- Job: carry the moving end of a horizontal drag chain behind a travelling head.
- Datum: the rear face of a sheet-steel mast on the head, and the level of the chain's underside.
- The mast has two M4 threads, 18 apart, 18 below the datum level.
- The chain runs parallel to the mast's face. Its end bracket is 42 wide, sits on the datum level and is centred 38.5 behind the mast. It has two holes for M4, 15 apart, in line away from the mast.
- Chain and cables: take 20 N downwards at the bracket's centre, with quick reversals along the chain.
- The chain must come off from above with one tool.
- 300 a year, indoor use.

A flat seat at one level and two screws in an upright face call for one fold. The shelf is an angle in 2 mm DC01, 36 wide: 59.5 back from the mast, to the bracket's far edge, and 26 down, which leaves 8 of sheet below the mast screws.

At the bend the load's lever is 38.5 - 2 = 36.5, so 20 N gives 730 N mm on 36 x 2² / 6 = 24 mm³, or 30 MPa. The 36 width also steadies it when the chain reverses.

Two clinch nuts are pressed into the seat from below. The chain's screws then come out from above and nobody has to hold a nut underneath. The part is laser-cut, folded and powder-coated.

The model, in CadQuery:

```python
"""Chain shelf. The mast's rear face lies at y = 78.5, the chain's underside at z = 0."""

import cadquery as cq


def pm(half, middle=0):
    return (middle - half, middle + half)


CLINCH_HOLE = {3: 4.2, 4: 5.4, 5: 6.4}
SHELL = 2
BIG_CHAIN = (42, 25, 75, 33)
CHAIN_HOLES = pm(7.5)
X_CHAIN_Y = 843
HEAD_Y = 726
MAST_Y = 76
MAST_T = 2.5
SHELF_X = pm(9)
SHELF_DROP = 18

y, middle = MAST_Y + MAST_T, X_CHAIN_Y - HEAD_Y
end, bottom = middle + BIG_CHAIN[0] / 2, -SHELF_DROP - 8

shelf = (
    cq.Workplane("YZ")
    .polyline([
        (end, 0),
        (y, 0),
        (y, bottom),
        (y + SHELL, bottom),
        (y + SHELL, -SHELL),
        (end, -SHELL),
    ])
    .close()
    .extrude(18, both=True)
    .edges(cq.selectors.NearestToPointSelector((0, y + SHELL, -SHELL)))
    .fillet(SHELL)
    .edges("|X and <Y and >Z")
    .fillet(2 * SHELL)
)

mast_holes = (
    cq.Workplane("XZ", origin=(0, y, -SHELF_DROP))
    .pushPoints([(x, 0) for x in SHELF_X])
    .circle(4.5 / 2)
    .extrude(-SHELL)
)
shelf_nuts = (
    cq.Workplane("XY", origin=(0, middle, 0))
    .pushPoints([(0, a) for a in CHAIN_HOLES])
    .circle(CLINCH_HOLE[4] / 2)
    .extrude(-SHELL)
)

result = shelf.cut(mast_holes).cut(shelf_nuts)
```
